A spraying drone's 6.5 kg battery, 136×150×216 mm high, drops in from above along an axis leaning 30° aft, and this part carries it; 5,000 are needed a year, in spray and dust. With x aft and z up from the ground under the drone's centre, the pack's underside is centred at x 142, z 164, on 3 mm of compressed foam, and the frame's underside, z 253, is open at x 112 to 282 and takes M4 screws at x 96, y ±50 and x 291, y ±54, with a ground radar's M4 screws at x 291, y ±26. In the pack's own axes from that centre, a plug held by M4 screws at 10, ±32 has a 30 × 24 mm boot for its leads underneath, a stay's M4 stud sits at 54, 0, side guides hold the pack's width, and a hard landing presses 190 N down.

Separate guides hold the pack's sides, so the cradle needs only a front wall, a floor and a rear wall. One strip does that: 2 mm 5052, 130 mm wide, laser-cut and bent, with a flange at each end that lies against the frame's underside. 5052 bends at a radius of one thickness without cracking. The walls follow the 30° lean and leave 0.5 mm in front of and behind the pack, close enough for the plug to find its contacts.

A pack lowered by hand would catch on the rear edge. A 26 mm tongue, cut free of the rear flange by 3 mm slits, therefore carries on upward and leans back by a further 30° as a ramp. It comes from the same blank and adds no piece.

Round windows lighten the walls and floor. The floor slopes down aft, so water gathers in its rear bend, below every window, and runs out at the strip's open sides. The stud's hole is 4 mm for a press fit; the screw holes are 4.5 mm.

The part in CadQuery (millimetres):

```python
"""Battery cradle."""

import math
import cadquery as cq

ARM_Z = 285
DECK_T, FRAME_GAP = 2, 60
FLOOR_Z = ARM_Z - FRAME_GAP / 2
BELOW_Z = FLOOR_Z - DECK_T
BEAM_SCREW_LINE = 8
CROSS_BEAM_X = (-132, 88)
CROSS_BEAM_SCREWS = (-50, 50)
BATTERY_EDGE = (191, 385)
BATTERY_LEAN = 30
BATTERY_L = 136
BATTERY_H = 216
CRADLE_T, CRADLE_W, CRADLE_FRONT, CRADLE_REAR, CRADLE_PLAY = 2, 130, 86, 300, 0.5
CUSHION_T = 3
SKID_AT = 54
RAMP_W, RAMP_SLIT, RAMP_RISE, RAMP_L, RAMP_ANGLE = 26, 3, 12, 34, 30  # a tongue of the cradle's rear wall leads the pack in
CRADLE_SCREWS, TERRAIN_SCREWS = [(291, s * 54) for s in (-1, 1)], [(291, s * 26) for s in (-1, 1)]
SOCKET_SCREWS = [(10, -32), (10, 32)]
SOCKET_WINDOW = 42
BATTERY = cq.Plane(
    cq.Location((BATTERY_EDGE[0], 0, BATTERY_EDGE[1]), (0, BATTERY_LEAN, 0))
    * cq.Location((BATTERY_L / 2, 0, -BATTERY_H))
)
WALLS = cq.Plane(BATTERY.origin, BATTERY.yDir, BATTERY.xDir)  # across and up the front and rear walls


def polar(r, angle):
    return r * math.cos(math.radians(angle)), r * math.sin(math.radians(angle))


def lean(height, angle):
    return abs(height) * math.tan(math.radians(angle))


def strip(line, t, width):
    """Bends a strip along a middle line in x and z, with an inner radius of one thickness."""
    corners = [cq.Vector(*p) for p in line]
    edge = cq.Workplane("XZ")
    # out along one face, back along the other
    for run in (corners, corners[::-1]):
        ways = [(b - a).normalized() for a, b in zip(run, run[1:])]
        sides = [cq.Vector(0, 0, 1).cross(w) * (t / 2) for w in ways]
        start, end = run[0] + sides[0], run[-1] + sides[-1]
        edge = edge.moveTo(start.x, start.y) if run is corners else edge.lineTo(start.x, start.y)
        for p, v, w, m, n in zip(run[1:-1], ways, ways[1:], sides, sides[1:]):
            setback = 1.5 * t * math.tan(v.getAngle(w) / 2)
            a, b = p - v * setback + m, p + w * setback + n
            edge = edge.lineTo(a.x, a.y).tangentArcPoint((b.x, b.y), relative=False)
        edge = edge.lineTo(end.x, end.y)
    return edge.close().extrude(width / 2, both=True)


def cradle_line():
    """The cradle's middle line in x and z: flange, front wall, floor, rear wall, flange."""
    flange, reach = BELOW_Z - CRADLE_T / 2, BATTERY_L / 2 + CRADLE_PLAY + CRADLE_T / 2
    feet = [BATTERY.toWorldCoords((s * reach, 0, -CUSHION_T - CRADLE_T / 2)) for s in (-1, 1)]
    front, rear = [(p.x, p.z) for p in feet]
    tops = [(x + lean(flange - z, BATTERY_LEAN), flange) for x, z in (front, rear)]
    return [(CRADLE_FRONT, flange), tops[0], front, rear, tops[1], (CRADLE_REAR, flange)]


CRADLE_WINDOWS = [(-1, 0, 30, 36), *((1, y, z, 44) for y in (-30, 30) for z in (40, 100)), *((-1, y, 35, 20) for y in CROSS_BEAM_SCREWS)]  # wall, across, up, diameter
FLANGE_SCREWS = [(CROSS_BEAM_X[1] + BEAM_SCREW_LINE, y) for y in CROSS_BEAM_SCREWS] + CRADLE_SCREWS + TERRAIN_SCREWS
FLOOR_HOLES = [
    (SOCKET_SCREWS, 4.5),
    ([(SKID_AT, 0)], 4),
    ([(SOCKET_SCREWS[0][0], 0)], SOCKET_WINDOW),
    ([(-38, -24), (-38, 24)], 36),
]  # places, diameter


def ramp_line():
    """The cradle's middle line through its tongue."""
    *walls, (x, z), _ = cradle_line()
    dx, dz = polar(RAMP_RISE, 90 - BATTERY_LEAN)
    knee = (x + dx, z + dz)
    dx, dz = polar(RAMP_L, 90 - BATTERY_LEAN - RAMP_ANGLE)
    return [*walls, knee, (knee[0] + dx, knee[1] + dz)]


REAR_TOP = cradle_line()[-2]
RAMP_ROOT = BATTERY.toLocalCoords(cq.Vector(REAR_TOP[0], 0, REAR_TOP[1])).z - 8

slot = (
    cq.Workplane(BATTERY)
    .workplane(offset=RAMP_ROOT)
    .center(BATTERY_L / 2, 0)
    .rect(BATTERY_L, RAMP_W + 2 * RAMP_SLIT)
    .extrude(60)
)
cradle = (
    strip(cradle_line(), CRADLE_T, CRADLE_W)
    .cut(slot)
    .union(strip(ramp_line(), CRADLE_T, RAMP_W))
)

# flange screws
cradle = cradle.cut(
    cq.Workplane("XY", origin=(0, 0, BELOW_Z)).pushPoints(FLANGE_SCREWS).circle(4.5 / 2).extrude(-CRADLE_T)
)

# floor
for places, d in FLOOR_HOLES:
    cradle = cradle.cut(
        cq.Workplane(BATTERY).workplane(offset=-CUSHION_T).pushPoints(places).circle(d / 2).extrude(-CRADLE_T)
    )

# front and rear walls
for wall, y, z, d in CRADLE_WINDOWS:
    cradle = cradle.cut(
        cq.Workplane(WALLS)
        .workplane(offset=wall * (BATTERY_L / 2 + CRADLE_PLAY))
        .pushPoints([(y, z)])
        .circle(d / 2)
        .extrude(wall * CRADLE_T)
    )

result = cradle
```
